On each side of a small table, one piece ties the front leg to the rear leg, so that a knock on one foot is shared by both.

- The legs' facing edges lean 10.5° from upright and close towards the top. At the height of the piece's centre line they are 207.4 mm apart.
- Each leg is 18 mm thick, with its edges rounded to 3 mm.
- Centred in each facing edge, on that line, is a round-ended mortise: 15 mm along the edge, 6 wide, 16 deep, square to the edge.
- The centre line is 233.5 mm above the floor; keep 200 mm clear below the piece.
- A 100 N knock on a foot puts up to 300 N along the piece, as push or pull.
- Two per table, 4,000 a year.

A pull of 300 N is small for wood, so the joints decide the shape. Beech suits the tenons and is sawn from strip.

The leg's rounded edges leave a flat 12 mm wide, and the stretcher is 12 mm thick to sit fully on it. At 22 mm high it keeps shoulders of about 4 mm above and below the tenon and 3 mm on each side, and its underside is 222 mm above the floor. Its long edges are rounded to 5 mm.

The shoulders are cut at 10.5° to match the legs, and the tenons stand square on them, so both ends are cut in a leaning fixture. Each tenon is 14.8 x 5.8 mm with round edges like the mortise, which leaves 0.2 mm of play for glue. It is 15 mm long, 1 short of the mortise floor. Its sides offer about 540 mm² of glue face, so 300 N loads the joint to 0.6 MPa.

The part in FreeCAD (millimetres):

```python
"""Stretcher. The shoulders lean with the legs, and the tenons stand square on them.

The origin is on the centre line, midway between the legs and STRETCHER_Z above the floor; z points up.
"""

import FreeCAD as App
import Part
from FreeCAD import Vector
from math import radians, tan

FIT = 0.2
LEG_FOOT_W = 16
STRETCHER_T = 12
LEAN = 10.5  # of a leg's inner edge, in degrees
FOOT_SPREAD = 310
STRETCHER_Z, STRETCHER_H, STRETCHER_R = 233.5, 22, 5
MORTISE_L = 15
MORTISE_W = 6
TENON_L = 15
TAN = tan(radians(LEAN))
HEEL_X = (FOOT_SPREAD - LEG_FOOT_W) / 2  # where a leg's inner edge meets the floor
SHOULDER_X = HEEL_X - STRETCHER_Z * TAN

shoulders = [App.Placement(Vector(end * SHOULDER_X, 0, 0), App.Rotation(Vector(0, 1, 0), end * (90 - LEAN)))
             for end in (-1, 1)]
top_x = SHOULDER_X - STRETCHER_H / 2 * TAN
bottom_x = SHOULDER_X + STRETCHER_H / 2 * TAN

y = -STRETCHER_T / 2
outline = Part.makePolygon([
    Vector(-bottom_x, y, -STRETCHER_H / 2), Vector(bottom_x, y, -STRETCHER_H / 2),
    Vector(top_x, y, STRETCHER_H / 2), Vector(-top_x, y, STRETCHER_H / 2),
    Vector(-bottom_x, y, -STRETCHER_H / 2),
])
stretcher = Part.Face(outline).extrude(Vector(0, STRETCHER_T, 0))
long_edges = [e for e in stretcher.Edges if e.Length > SHOULDER_X]
stretcher = stretcher.makeFillet(STRETCHER_R, long_edges)

r = (MORTISE_W - FIT) / 2
s = (MORTISE_L - FIT) / 2 - r
slot = Part.Face(Part.Wire([
    Part.LineSegment(Vector(-s, -r, 0), Vector(s, -r, 0)).toShape(),
    Part.Arc(Vector(s, -r, 0), Vector(s + r, 0, 0), Vector(s, r, 0)).toShape(),
    Part.LineSegment(Vector(s, r, 0), Vector(-s, r, 0)).toShape(),
    Part.Arc(Vector(-s, r, 0), Vector(-s - r, 0, 0), Vector(-s, -r, 0)).toShape(),
]))
for shoulder in shoulders:
    tenon = slot.extrude(Vector(0, 0, TENON_L))
    tenon.Placement = shoulder
    stretcher = stretcher.fuse(tenon)

result = stretcher.removeSplitter()
Part.show(result)
```
